A data logger rides outside, under the flat belly plate of a survey drone, and needs a housing. Datum: a point on the plate's underside, x to the left, y aft, depths downward.
- Plate: M3 threads at (±46, ±18). A cable comes down through it at (-27, 14).
- Room: 110 mm in x, 70 in y, centred on the datum, and 35 deep; beyond that a swinging line passes.
- Board: 52 × 52 × 1.6 mm, centred at (13, 0), underside 18 mm deep, holes on a 44 mm square for 2.2 mm tapping screws. It has tall parts on top, and is lacquered.
- Memory card: pulled out to the left at y = 10.5, 15.5 mm below the plate.
- Sensor socket: M12, pointing down at (-27, -14), fixed by a 14 mm nut.
- Full sun, splashes, vibration.
- 10,000 a year.

The housing lives in full sun, so I choose ASA, which keeps its toughness outdoors. It is moulded as a tub, 84 × 62 × 25 mm with 1.8 mm walls. The belly plate serves as its lid, which saves a part and leaves the cable's way in from above open.

Two 3 mm thick strips at the rim carry the four screw holes outside the walls, where a driver reaches them from below.

Four bosses rise 5.2 mm from the floor and hold the board 18 mm below the plate. Most of the depth is then above the board, for its tall parts. Their 1.75 mm holes take the tapping screws directly.

The board sits to the left, close to the wall, so the card reaches its slot of about 15 × 5 mm. This also clears the right side for the socket, in a 12.2 mm hole in the floor. The slot needs a slide in the mould; everything else draws straight, and the lower edges are bevelled.

Through an open slot, splashes would reach the card's bare contacts. So a flap of EPDM rubber, 21 × 16 mm, hangs over it outside and is lifted for the card. Its top edge lies 5 mm below the plate, its upper 7 mm are glued to the wall, and it overlaps the slot by almost 3 mm at the sides and below. It is only 1 mm thick, which leaves 3 mm to the axis of the screw beside it, enough for the driver.

Some water may still get in, and with no drain up to 5 mm of it could stand on the floor, round the socket's wires. A 6 mm hole through the floor at (-27, 23) lets it out when the drone is level.

The part in build123d (millimetres):

```python
"""Logger box. The brief's datum is at (0, -66, 11) here, and z points up."""

import math
from build123d import *

SKIN = 1.8  # walls and floor
PCB = 1.6
BELLY = 14
PLATE_T = 3
PLATE_Z = BELLY - PLATE_T
LOGGER_Y, LOGGER_SIZE = -66, (84, 62, 25)
LOGGER_FLOOR = PLATE_Z - LOGGER_SIZE[2]
LOGGER_EARS = [(sx * 46, LOGGER_Y + sy * 18) for sx in (1, -1) for sy in (1, -1)]
LOGGER_PCB_AT = (13, LOGGER_Y, LOGGER_FLOOR + 7)
LOGGER_HOLES = 44
PLUG_AT = (-27, -80)
DRAIN_AT, DRAIN_D = (-27, -43), 6
LOGGER_PLUGS = {"J1": (-21, 12), "J2": (-21, -10), "J3": (17.2, 10.5)}
Z = Vector(0, 0, 1)
CUT = Mode.SUBTRACT


def tan(degrees):
    return math.tan(math.radians(degrees))


def grid(dx, dy, x=0, y=0):
    return [(x + sx * dx / 2, y + sy * dy / 2) for sx in (1, -1) for sy in (1, -1)]


def oblong(x0, x1, y0, y1):
    return [(x0, y0), (x1, y0), (x1, y1), (x0, y1)]


def inset(points, by):
    """An anticlockwise outline moved inward; by is one distance, or one for each side."""
    by = by if isinstance(by, list) else [by] * len(points)
    lines = []
    for a, b, d in zip(points, points[1:] + points[:1], by):
        n = Vector(a[1] - b[1], b[0] - a[0]).normalized()
        lines.append((n.X, n.Y, n.X * a[0] + n.Y * a[1] + d))
    return [((c * e - b * f) / (a * e - b * d), (a * f - c * d) / (a * e - b * d)) for (a, b, c), (d, e, f) in zip(lines[-1:] + lines, lines)]


def outline(points, radius=0, plane=Plane.XY):
    """A polygon with round corners; radius is one size, or one for each corner."""
    corners = [Vector(*p) for p in points]
    if not radius:
        return plane * Face(Wire.make_polygon(corners))
    radii, arcs = radius if isinstance(radius, list) else [radius] * len(corners), []
    for a, b, c, r in zip(corners[-1:] + corners, corners, corners[1:] + corners[:1], radii):
        u, v = (a - b).normalized(), (c - b).normalized()
        half = math.acos(u.dot(v)) / 2
        arcs.append((b + u * (r / math.tan(half)), b + (u + v).normalized() * (r / math.sin(half) - r), b + v * (r / math.tan(half))))
    edges = [e for p, q in zip(arcs, arcs[1:] + arcs[:1]) for e in (Edge.make_three_point_arc(*p), Edge.make_line(p[2], q[0]))]
    return plane * Face(Wire(edges))


def levels(points, radius, rows, plane=Plane.XY):
    """Sections of a drafted body: rows of (height, inset)."""
    return [outline(inset(points, d), radius and max(radius - d, 1.5), plane.offset(z)) for z, d in rows]


def drafted(points, radius, z0, z1, draft=1.5, plane=Plane.XY):
    return levels(points, radius, [(z0, 0), (z1, abs(z1 - z0) * tan(draft))], plane)


def rod(at, way, d, length, draft=0):
    plane = Plane(Vector(at), z_dir=way)
    return Solid.make_cone(d / 2, d / 2 - length * tan(draft), length, plane) if draft else Solid.make_cylinder(d / 2, length, plane)


def posts(places, z0, z1, d, draft=0):
    """Bosses or holes along z, d across at z0."""
    return [rod((x, y, z0), Z if z1 > z0 else -Z, d, abs(z1 - z0), draft) for x, y in places]


def logger_sections(wall=0):
    w, d = LOGGER_SIZE[0] / 2, LOGGER_SIZE[1] / 2
    return levels(oblong(-w, w, LOGGER_Y - d, LOGGER_Y + d), 7, [(PLATE_Z, wall), (LOGGER_FLOOR + 2 + 0.4 * wall, 0.5 + wall), (LOGGER_FLOOR + wall, 2.5 + 0.4 * wall)])


def card_slot():
    y, z = LOGGER_Y + LOGGER_PLUGS["J3"][1], LOGGER_PCB_AT[2] + PCB + 0.9
    return drafted(oblong(y - 7.5, y + 7.5, z - 2.5, z + 2.5), 1.5, LOGGER_SIZE[0] / 2 - 3, LOGGER_SIZE[0] / 2 + 30, -3, Plane.YZ)


bosses = grid(LOGGER_HOLES, LOGGER_HOLES, *LOGGER_PCB_AT[:2])
with BuildPart() as box:
    loft(logger_sections(), ruled=True)
    for _, y in LOGGER_EARS[:2]:
        loft(drafted(oblong(-50.5, 50.5, y - 5, y + 5), 4, PLATE_Z, PLATE_Z - 3), ruled=True)
    with BuildPart(mode=CUT):
        loft(logger_sections(SKIN), ruled=True)
        add(posts(bosses, LOGGER_PCB_AT[2], LOGGER_FLOOR, 4.8, -1), mode=CUT)
    add(posts(LOGGER_EARS, PLATE_Z, PLATE_Z - 3, 3.4) + posts(bosses, LOGGER_PCB_AT[2], LOGGER_FLOOR + 1.4, 1.75) + posts([PLUG_AT], LOGGER_FLOOR, LOGGER_FLOOR + 2, 12.2), mode=CUT)
    add(posts([DRAIN_AT], LOGGER_FLOOR, LOGGER_FLOOR + 2, DRAIN_D), mode=CUT)
    loft(card_slot(), ruled=True, mode=CUT)  # a rubber flap, glued on outside, covers it

result = box.part
```
